An upright steel arm tube, 25 mm across, is clamped inside the end of a horizontal square tube. This part is the rear half of that clamp. The datum is the arm tube's axis.

- The square tube is 36 mm square inside; its rear wall's inner face is 18 mm behind the axis.
- The front half of the clamp is held against the square tube's front wall by the bolts alone, and its face then ends 2 mm ahead of the axis.
- Three M6 bolts run front to back, at −18.5, 0 and +18.5 mm along the square tube. The middle one passes through the arm tube. Their 10 mm heads come through 11 mm holes in the rear wall and must press on this part.
- It slides in from the tube's open end, and has to back off while the arm tube is pushed up.
- The arm tube brings a bending moment of 103 N m.
- 400 a year.

To press on the arm tube and never on the wall, the jaw has to float. I make it 15 mm thick, from 2 to 17 mm behind the axis. That leaves 1 mm to the rear wall for backing off, and a 4 mm gap to the front half, so the bolts always close on the tube.

It is sawn from 25 × 15 mm flat bar of 6061-T6, 50 mm long. A ball mill cuts the round seat across it, and three 6.6 mm holes take the bolts. The seat is the tube's own 25 mm, so the thin tube is held round. Behind it 4.5 mm of metal remains under the middle bolt's head.

Over a height of 25 mm, the moment asks for 103,000/12.5 = 8.2 kN of clamping. Three M6 bolts at a modest 5 kN each give 15 kN, or 24 MPa on average over the seat.

CAD program (FreeCAD, mm):

```python
"""Clamp jaw. The upright arm tube's axis lies along y here, the square tube along x; z points to the rear."""

import FreeCAD as App
import Part
from FreeCAD import Vector

ARM_TUBE_D = 25
TUBE = 40
TUBE_WALL = 2
JAW, JAW_BOLTS, JAW_BACK = (50, 30, 16), (-18.5, 0, 18.5), TUBE / 2 - TUBE_WALL  # two jaws in each end of the bar clamp an arm tube; the middle bolt passes through it
CLAMP_JAW = (JAW[0], 25, 15)
CLAMP_BACK = JAW_BACK - 1
size = CLAMP_JAW
back = CLAMP_BACK

block = Part.makeBox(*size, Vector(-size[0] / 2, -size[1] / 2, back - size[2]))
arm_tube = Part.makeCylinder(ARM_TUBE_D / 2, size[1], Vector(0, -size[1] / 2, 0), Vector(0, 1, 0))
holes = [Part.makeCylinder(6.6 / 2, back + 1, Vector(x, 0, 0)) for x in JAW_BOLTS]

result = block.cut(arm_tube).cut(holes).removeSplitter()
Part.show(result)
```
